At the lower terminal of a breaker pole, a conductor must take the current from the wire to the trip coil. Lengths are measured upward from the terminal screw's axis.

- Cage: 9 mm wide inside, 8.4 mm high, centred on the axis; it draws the wire against the conductor's rear face
- Screw: M5, pressing on the front face; 2 N m gives about 2 / (0.2 x 0.005) = 2,000 N
- Case: a slot 1.6 mm thick and 8.3 mm wide, from 6.5 mm above the axis down to the case's end at -8 mm
- Coil: a 1.3 mm copper lead lies across the front face at 17.3 mm, to be welded

Wires run from 1 to 25 mm², solid or stranded, and comb bar pins are 4 x 1.5 mm. None may slip out. The current is 5 A, with faults up to 10 kA. Panels stand indoors at -40 to 40 °C. Plan for 400,000 a year.

Nothing here calls for a bend: wire, screw and coil lead all meet one flat strip. It is 27.5 mm long, sheared from slit copper strip and silver-plated, so the clamped face stays a good contact.

The strip is 8 mm wide, which leaves 0.5 mm each side in the cage, and 1.2 mm thick to slide easily into the 1.6 mm slot. Even across its pilot hole, (8 - 1.6) x 1.2 = 7.7 mm² remain, or 0.65 A/mm² at 5 A, so it adds hardly any heat.

Three grooves, 6 mm long, lie across the rear face, 0.8 mm wide and 0.2 mm deep at a pitch of 2.7 mm. All lie within the cage's height, where the screw's force drives the wire into their edges.

The lower end stops 0.5 mm inside the case. The upper end runs 2.7 mm past the middle of the coil's lead, which leaves copper on both sides of the weld. The 1.6 mm pilot hole sits between cage and weld, clear of both.

CAD program (build123d, mm):

```python
"""Tongue. X points forward, Y up and Z across; the terminal screw's axis lies at Y = -33.5."""

from build123d import *

TERMINAL = 33.5
STRIP_W = 10
TONGUE_W = 8
TONGUE_T = 1.2
TONGUE = 30
TONGUE_END = 41
SERRATION, SERRATIONS = (0.8, 6), (-2.7, 0, 2.7)
TONGUE_PATH = [(TONGUE, -TONGUE_END), (TONGUE, -13.5)]
PILOT_D = 1.6
TONGUE_PILOT = (0, (TONGUE, -22))


def strip(path, thickness, width=STRIP_W, radius=None):
    """Strip bent along a centre line."""
    with BuildPart() as part:
        with BuildSketch():
            with BuildLine():
                FilletPolyline(*path, radius=(radius or thickness) + thickness / 2) if len(path) > 2 else Line(*path)
            trace(line_width=thickness)
        extrude(amount=width / 2, both=True)
    return part.part


def pilot_hole(path, leg, place):
    along = Vector(path[leg + 1]) - Vector(path[leg])
    with Locations(Plane(place, z_dir=along.cross(Vector(0, 0, 1)))):
        add(Pos(0, 0, -1) * Solid.make_cylinder(PILOT_D / 2, 2), mode=Mode.SUBTRACT)


path = TONGUE_PATH
pilot = TONGUE_PILOT
up = -1

with BuildPart() as part:
    add(strip(path, TONGUE_T, TONGUE_W))
    pilot_hole(path, *pilot)
    with BuildSketch(Plane.YZ.offset(TONGUE - TONGUE_T / 2)):
        with Locations(*[(up * TERMINAL + y, 0) for y in SERRATIONS]):
            Rectangle(*SERRATION)
    extrude(amount=0.2, mode=Mode.SUBTRACT)

result = part.part
```
